The hood over a drone's electronics stands on a flat, painted metal deck. Keep hose water and pesticide from creeping in under its walls. 20,000 a year.

Datum: middle of the hood's rear wall, outer face, on the deck; x right, y forward. The walls are 2.4 mm thick. The rear wall runs to x ±165, where the hood's corners are rounded to 9 mm outside. From there the side walls go forward and lean in, to x ±159 at y 58, where the deck's edge starts to slant in beneath them; by y 73 there is no deck under them. The hood's screw bosses stand on the deck and hold the walls 2 mm above it.

Three sensor leads cross the rear wall at x 0 and ±104, through notches above the seal, bedded in sealant. The hood comes off for repairs and goes back on the same seal.

The gap is fixed at 2 mm, so a 3 mm closed-cell EPDM foam is squeezed by a third. That fills unevenness in paint and moulding without lifting the hood, and closed cells don't soak up water.

It is one U-shaped strip, so there are no butt joints at the corners where water would enter. The strip is about 6 mm wide under a 2.4 mm wall. The spare width, nearly 2 mm on either side, allows for placing it by hand and for the hood's tolerance. The corners have a 10 mm radius outside and 4 mm inside.

The side walls run on to y 93, where they reach down past the deck, and over the last 20 mm there is no deck under them at all. Legs that ended at the deck's edge, at y 57, would leave 36 mm on each side open to hose water and pesticide. So from there the legs widen inward, to 16 to 18 mm, which keeps them on the deck where its edge slants away, and they run on just past y 93. Under each end a block of the same foam is bonded, moulded to fit round the frame's front corner. The deck's edge is rounded to 3 mm, which the model leaves out: a bead of sealant, laid along it before the foam goes on, fills the hollow through which water would creep in underneath. The gap in front of the frame is 17 mm wide at the deck and closes 106 mm below it, where the chin under the hood meets the frame. The block fills it all the way down, and the edges of hood and chin press 1 to 1.5 mm into the foam. Both edges lean, so they close on the block like wedges, but they slide on it for the last 20 to 25 mm. A film of silicone grease on the block's front, renewed whenever hood or chin goes back on, keeps them from dragging at the foam. The back runs on unbroken under the leads.

The strip is die-cut from self-adhesive sheet and stuck to the deck, and the blocks are stuck to the frame's front face with the same adhesive, so all of it stays there when the hood is lifted.

The part in build123d (millimetres):

```python
"""Hood gasket. The brief's datum is at (0, 296.7, 462) here; the axes point the same way."""

import math
from build123d import *

Z = Vector(0, 0, 1)
HERE = Location()
ALONG_X = Plane.YZ.location  # sketches in (y, z)


def tan(degrees):
    return math.tan(math.radians(degrees))


def outline(corners, grow=0):
    """A face through corners (x, y) or (x, y, radius), with every edge moved out by grow."""
    spots = [Vector(*c[:2]) for c in corners]
    sense = math.copysign(1, sum(a.cross(b).Z for a, b in zip(spots, spots[1:] + spots[:1])))
    bends = []
    for k, corner in enumerate(corners):
        come, go = (spots[k] - spots[k - 1]).normalized(), (spots[(k + 1) % len(spots)] - spots[k]).normalized()
        spot = spots[k] + (come + go).cross(Z) * (sense * grow / (1 + come.dot(go)))
        if len(corner) > 2:
            radius, half = corner[2] + grow * math.copysign(1, sense * come.cross(go).Z), math.radians(come.get_angle(go)) / 2
            middle = spot + (go - come).normalized() * (radius / math.cos(half) - radius)
            bends.append((spot - come * (radius * math.tan(half)), middle, spot + go * (radius * math.tan(half))))
        else:
            bends.append((spot,))
    edges = []
    for k, bend in enumerate(bends):
        edges.append(Edge.make_line(bends[k - 1][-1], bend[0]))
        if len(bend) > 1:
            edges.append(Edge.make_three_point_arc(*bend))
    return Face(Wire(edges))


def feature(solid, at, mode):
    placed = at * solid
    if mode != Mode.PRIVATE:
        add(placed, mode=mode)
    return placed


def prism(corners, z0, z1, draft=0, at=HERE, mode=Mode.ADD, grow=0):
    """Extrudes an outline from z0 to z1; with draft it narrows on the way."""
    foot = Pos(Z=z0) * outline(corners, grow)
    if not draft:
        return feature(Solid.extrude(foot, Z * (z1 - z0)), at, mode)
    head = Pos(Z=z1) * outline(corners, grow - abs(z1 - z0) * tan(draft))
    return feature(Solid.make_loft([foot.outer_wire(), head.outer_wire()], ruled=True), at, mode)


HAT_DECK, HAT_BRIM, HAT_DRAFT = 462, 356, 6.5  # the frame widens from its deck down to its brim
HAT_PLAN = [(203.7, 280), (153.2, 372.9, 7.9), (-153.2, 372.9, 7.9), (-203.7, 280)]  # at the deck
NOSE_BACK = 296
HOOD_SEAL_FREE = 3
HOOD_GASKET = [(157.5, 395), (160.5, 354), (167.5, NOSE_BACK - 1, 10), (-167.5, NOSE_BACK - 1, 10), (-160.5, 354), (-157.5, 395), (-142, 395), (-142, 354),
               (-154.5, 354), (-160.5, NOSE_BACK + 5, 4), (160.5, NOSE_BACK + 5, 4), (154.5, 354), (142, 354), (142, 395)]
BLOCK_FRONT = [(280, 350), (386, 350), (392, 440), (391, 470), (280, 470)]  # (y, z); the edges of chin and hood, which meet at z = 440, press into it

with BuildPart() as seal:  # closed-cell EPDM
    prism(HOOD_GASKET, HAT_BRIM, HAT_DECK + HOOD_SEAL_FREE)
    prism(BLOCK_FRONT, -200, 200, at=ALONG_X, mode=Mode.INTERSECT)
    prism(HAT_PLAN, HAT_DECK, HAT_BRIM - 1, -HAT_DRAFT, mode=Mode.SUBTRACT)  # leaves the strip on the deck and a block before each front corner

result = seal.part
```
